The hand works a single-lever tap through this piece, which sits on the cartridge's 8 mm square post. Zero is the centre of the column's top, 45 x 41 mm, with x forward: the post tilts about a pivot at z −3 and ends 27 mm from it, leaning 12.5° forward when shut and 12.5° back when open, and round it stands a dome, a ball of 19.1 mm radius about the pivot cut flat at z 10.5. The lever may reach z 48 shut and z 83 open, takes 60 N up or down at its end, lives with wet hands and cleaners in full view, and has a 7 mm cap, 1.2 mm thick with a 4 mm stem 5.6 mm across, whose soft 6.1 mm ring grips the hole, let into its back; 50,000 a year.

A visible, hollow shape with a square socket suits die-cast zinc, polished and chromed.

- **Blade:** 4 mm thick, ending 84 mm from the axis. 60 N gives 34 MPa where it leaves the hub.
- **Socket:** 10 mm deep, cored to 8.05 mm at its inner end, with 0.5° of draft. The 5.0 N m from the hand presses it with 38 MPa. The die opens along the leaning post, so the socket needs no machining.
- **Hold:** an M5 set screw from the back, square to the post. A rib carries its thread, and the cap closes its hole.
- **Hub:** side walls of 1.2 mm at the rim, thickening to about 1.9 mm at the roof. The hollow clears the dome by about 0.8 mm.
- **Rear cut:** the lower rear edge slopes at 26°, so it stays 1.2 mm above the column at full lift. Uncut, it would strike.

The top is at z 29 shut and about z 61 open.

CAD program (FreeCAD, mm):

```python
"""Lever, drawn shut. Heights are taken from the top of the basin: the brief's zero, the column's top, is at z 137 here."""

import FreeCAD as App
import Part
from FreeCAD import Vector
from math import cos, radians, sin, tan

COLUMN_L, COLUMN_W, COLUMN_R = 45, 41, 8
EDGE_R, EDGE_BREAK = 0.6, 0.4
POST, POST_TOP, PIVOT_H = 8, 57, 30
LIFT = 25
LEAN = LIFT / 2  # of the post toward the spout when shut
SEAT_Z = 104
PIVOT_Z = SEAT_Z + PIVOT_H
RECESS_DRAFT = 4
LEVER_Z, LEVER_TOP_Z, BLADE_T, LEVER_TIP_X = 140, 166, 4, 84
HUB_FRONT_R, CUT_X, CUT_ANGLE = 9, -3, 26
OUTER_DRAFT = 0.6
INNER_DRAFT, HUB_RIM, HUB_ROOF = 1.2, 1.2, 2.5
SOCKET, SOCKET_L, SOCKET_DRAFT = 8.05, 10, 0.5  # cored to size for the cartridge's 8 mm square post
RELIEF_D, RELIEF_L = 6, 2.5  # it cores out the metal above the post
BOSS_L, BOSS_W, BOSS_R = 14, 12.5, 2
SCREW_UP = 4.5
SCREW_D = 5
RIB_W, ACCESS_D, ACCESS_L, ACCESS_DRAFT = 9.5, 5.8, 11, 1
CAP_SEAT, CAP_SEAT_D = 22.5, 7.2  # from the post to the floor of the cap's recess
CAP_T = 1.2

Y_AXIS = Vector(0, 1, 0)
POST_AXES = App.Placement(Vector(0, 0, PIVOT_Z), App.Rotation(Y_AXIS, LEAN))
SOCKET_MOUTH = POST_AXES * App.Placement(
    Vector(0, 0, POST_TOP - PIVOT_H - SOCKET_L), App.Rotation()
)
SCREW_AXES = SOCKET_MOUTH * App.Placement(
    Vector(-POST / 2, 0, SCREW_UP), App.Rotation(Y_AXIS, -90)
)  # from the screw's tip backward


def rounded_plan(back, front, width, back_r, front_r, z):
    """A rectangle from x back to x front, its corners rounded; a radius of 0 leaves them sharp."""
    corners = []
    for x, y, r, start in (
        (front - front_r, front_r - width / 2, front_r, -90),
        (front - front_r, width / 2 - front_r, front_r, 0),
        (back + back_r, width / 2 - back_r, back_r, 90),
        (back + back_r, back_r - width / 2, back_r, 180),
    ):
        corners.append(
            [
                Vector(x + r * cos(radians(a)), y + r * sin(radians(a)), z)
                for a in (start, start + 45, start + 90)
            ]
        )
    edges = []
    for corner, following in zip(corners, corners[1:] + corners[:1]):
        if corner[0] != corner[2]:
            edges.append(Part.Arc(*corner).toShape())
        edges.append(Part.LineSegment(corner[2], following[0]).toShape())
    return Part.Wire(edges)


def hub_plan(z, inset=0, shorter=0):
    return rounded_plan(
        inset + shorter - COLUMN_L / 2,
        COLUMN_L / 2 - inset,
        COLUMN_W - 2 * inset,
        COLUMN_R - inset,
        HUB_FRONT_R - inset,
        z,
    )


def top_face(shape):
    return max(shape.Faces, key=lambda face: face.CenterOfMass.z)


def lever_outside():
    inset = BLADE_T * tan(radians(OUTER_DRAFT))
    blade = Part.makeLoft(
        [
            rounded_plan(
                inset,
                LEVER_TIP_X - inset,
                COLUMN_W - 2 * inset,
                0,
                COLUMN_R - inset,
                LEVER_TOP_Z - BLADE_T,
            ),
            rounded_plan(0, LEVER_TIP_X, COLUMN_W, 0, COLUMN_R, LEVER_TOP_Z),
        ],
        True,
        True,
    )
    underside = min(blade.Faces, key=lambda face: face.CenterOfMass.z)
    blade = blade.makeFillet(EDGE_R, [e for e in underside.Edges if e.CenterOfMass.x > 1])
    hub = Part.makeLoft(
        [
            hub_plan(LEVER_Z, (LEVER_TOP_Z - LEVER_Z) * tan(radians(OUTER_DRAFT))),
            hub_plan(LEVER_TOP_Z),
        ],
        True,
        True,
    )
    outside = blade.fuse(hub).removeSplitter()
    outside = outside.makeFillet(EDGE_R, top_face(outside).Edges)
    below_cut = Part.makeBox(200, 200, 50, Vector(-100, -100, -50))
    below_cut.Placement = App.Placement(
        Vector(CUT_X, 0, LEVER_Z), App.Rotation(Y_AXIS, CUT_ANGLE)
    )
    outside = outside.cut(below_cut)
    rim = [e for e in outside.Edges if e.BoundBox.ZMax < LEVER_TOP_Z - 2 * BLADE_T]
    return outside.makeFillet(EDGE_BREAK, rim)


def lever_boss():
    """The boss round the post's socket, and the rib that carries the set screw to it."""
    height = 2 * SOCKET_L
    flare = RIB_W / 2 + (height - SCREW_UP) * tan(radians(INNER_DRAFT))
    # the rib's round underside is tangent to its drafted sides
    rib_bottom = SCREW_UP - RIB_W / 2 * tan(radians(45 - INNER_DRAFT / 2))
    left, right = Vector(0, -RIB_W / 2, SCREW_UP), Vector(0, RIB_W / 2, SCREW_UP)
    sides = Part.makePolygon([left, Vector(0, -flare, height), Vector(0, flare, height), right])
    underside = Part.Arc(right, Vector(0, 0, rib_bottom), left).toShape()
    rib = Part.Face(Part.Wire(sides.Edges + [underside])).extrude(Vector(-COLUMN_L, 0, 0))
    rib = rib.cut(
        Part.makeBox(
            3 * COLUMN_L,
            COLUMN_W,
            SOCKET_L,
            Vector(-3 * COLUMN_L / 2, -COLUMN_W / 2, -SOCKET_L),
        )
    )
    plans = []
    for z in (0, height):
        grow = z * tan(radians(INNER_DRAFT))
        plans.append(
            rounded_plan(
                -BOSS_L / 2 - grow,
                BOSS_L / 2 + grow,
                BOSS_W + 2 * grow,
                BOSS_R + grow,
                BOSS_R + grow,
                z,
            )
        )
    boss = Part.makeLoft(plans, True, True).fuse(rib).removeSplitter()
    boss.Placement = SOCKET_MOUTH
    return boss


def lever_hollow():
    """Its back wall leans with the post, along which the die opens."""
    inset, roof = HUB_RIM + (LEVER_TOP_Z - LEVER_Z) * tan(radians(OUTER_DRAFT)), LEVER_TOP_Z - HUB_ROOF
    back_rim_z = LEVER_Z + (COLUMN_L / 2 + CUT_X) * tan(radians(CUT_ANGLE))
    plans = [
        hub_plan(
            z,
            inset + (z - LEVER_Z) * tan(radians(INNER_DRAFT)),
            (z - back_rim_z) * tan(radians(LEAN)),
        )
        for z in (LEVER_Z, roof)
    ]
    # the boss and the rib meet the roof within this box
    boss_at_roof = App.BoundBox(
        -COLUMN_L / 3, -COLUMN_W / 4, roof - 0.1, COLUMN_L / 3, COLUMN_W / 4, roof + 0.1
    )
    hollow = Part.makeLoft(plans, True, True)
    hollow = hollow.makeFillet(1, top_face(hollow).Edges)
    hollow = hollow.cut(lever_boss())
    return hollow.makeFillet(
        0.5, [e for e in hollow.Edges if boss_at_roof.isInside(e.CenterOfMass)]
    )


def lever_socket():
    """The square socket for the post, whose top bears on the ledge round the relief."""
    mouth = SOCKET + 2 * SOCKET_L * tan(radians(SOCKET_DRAFT))
    socket = Part.makeLoft(
        [
            rounded_plan(-size / 2, size / 2, size, 0, 0, z)
            for size, z in ((mouth, 0), (SOCKET, SOCKET_L))
        ],
        True,
        True,
    )
    relief = Part.makeCone(
        RELIEF_D / 2,
        RELIEF_D / 2 - RELIEF_L * tan(radians(RECESS_DRAFT)),
        RELIEF_L,
        Vector(0, 0, SOCKET_L),
    )
    relief = relief.makeFillet(EDGE_R, top_face(relief).Edges)
    socket = socket.fuse(relief)
    socket.Placement = SOCKET_MOUTH
    return socket


def lever_access():
    """The cap's recess and the way in for the set screw."""
    recess = Part.makeCone(
        CAP_SEAT_D / 2, CAP_SEAT_D / 2 + 2 * CAP_T * tan(radians(RECESS_DRAFT)), 2 * CAP_T
    )
    way_in = Part.makeCone(
        ACCESS_D / 2 - ACCESS_L * tan(radians(ACCESS_DRAFT)),
        ACCESS_D / 2,
        ACCESS_L,
        Vector(0, 0, -ACCESS_L),
    )
    access = recess.fuse(way_in)
    access.Placement = SCREW_AXES * App.Placement(Vector(0, 0, CAP_SEAT), App.Rotation())
    return access


screw_hole = Part.makeCylinder(SCREW_D / 2, CAP_SEAT)  # M5
screw_hole.Placement = SCREW_AXES

result = (
    lever_outside()
    .cut(lever_hollow())
    .cut(lever_socket())
    .cut(lever_access())
    .cut(screw_hole)
    .removeSplitter()
)
Part.show(result)
```
